Second reduction of a wheel drive: the wheel must turn at half the speed of the pinion. The pinion has 20 teeth of module 1.5, 20° pressure angle, and runs 45 mm from the wheel's axis.

Positions along the axis count from the drive plate's face. The pinion's teeth cover 9 to 18 mm. The hub offers a seat facing the plate at 17 mm, a 33.96 mm pilot that passes through the gear, and four M4 threads on a 42 mm circle. The gear may take the room from 5 to 17 mm, less what the screw heads need. The case wall is at 33 mm radius.

Peak torque at the wheel is 4.5 N m, in either direction, at up to 79 rpm. It runs in grease, closed in. Yearly need: 40.

Half speed at 45 mm centres means 40 teeth, 60 mm on the pitch circle and 63 mm over the tips, which leaves 1.5 mm to the case.

Peak tooth force is 4.5 N m / 0.030 m = 150 N. With a face of 8 mm the bending stress is 150 / (8 × 1.5 × 0.39) = 32 MPa, so C45 needs no hardening for strength. I turn the blank, hob it with a stock cutter and blacken it. The teeth lie from 9 to 17 mm, inside the pinion's width, and are thinned by 0.1 mm for backlash.

The 34 mm bore centres on the pilot, so the screws only clamp. Their 4.5 mm holes leave 1.75 mm of metal to the bore and almost 5 mm to the tooth roots. Both ends of the bore have a 0.5 mm chamfer, so the gear starts on its pilot easily.

CAD program (CadQuery, mm):

```python
"""Wheel gear. Its face toward the drive plate is z = 0, which lies 9 mm from the plate's face."""

from math import acos, cos, degrees, radians, sin, tan
import cadquery as cq

CLEAR = {3: 3.4, 4: 4.5, 5: 5.5, 6: 6.6, 8: 9, 10: 11}  # clearance holes, ISO 273
LEAD_IN = 0.5
MODULE = 1.5
GEAR_TEETH = 40
BACKLASH = 0.1
HUB_PILOT = 34
GEAR_W = 8
GEAR_SCREW_CIRCLE = 21


def gear_outline(teeth, z):
    """Involute teeth of 20 degrees, the first on the X axis."""
    pitch_r = MODULE * teeth / 2
    base_r, root_r, tip_r = pitch_r * cos(radians(20)), pitch_r - 1.25 * MODULE, pitch_r + MODULE
    involute = lambda r: tan(acos(min(base_r / r, 1))) - acos(min(base_r / r, 1))
    half = lambda r: 90 / teeth + degrees(involute(pitch_r) - involute(r) - BACKLASH / 2 / pitch_r)
    start = max(base_r, root_r + 0.2)
    flank = [start + (tip_r - start) * f for f in (0, 0.15, 0.4, 0.7, 1)]
    at = lambda r, angle: (r * cos(radians(angle)), r * sin(radians(angle)))
    outline = cq.Workplane("XY", origin=(0, 0, z)).moveTo(*at(root_r, -half(start)))
    for k in range(teeth):
        mid = k * 360 / teeth
        outline = (
            outline.lineTo(*at(start, mid - half(start)))
            .spline([at(r, mid - half(r)) for r in flank[1:]], includeCurrent=True)
            .threePointArc(at(tip_r, mid), at(tip_r, mid + half(tip_r)))
            .spline([at(r, mid + half(r)) for r in flank[-2::-1]], includeCurrent=True)
            .lineTo(*at(root_r, mid + half(start)))
            .threePointArc(at(root_r, mid + 180 / teeth), at(root_r, mid + 360 / teeth - half(start)))
        )
    return outline.close()


gear = gear_outline(GEAR_TEETH, 0).extrude(GEAR_W)
gear = gear.faces(">Z").workplane(origin=(0, 0, GEAR_W)).hole(HUB_PILOT)
gear = gear.edges("%CIRCLE").edges(cq.selectors.RadiusNthSelector(0)).chamfer(LEAD_IN)
gear = (
    gear.faces(">Z")
    .workplane(origin=(0, 0, GEAR_W))
    .polarArray(GEAR_SCREW_CIRCLE, 0, 360, 4)
    .hole(CLEAR[4])
)

result = gear
```
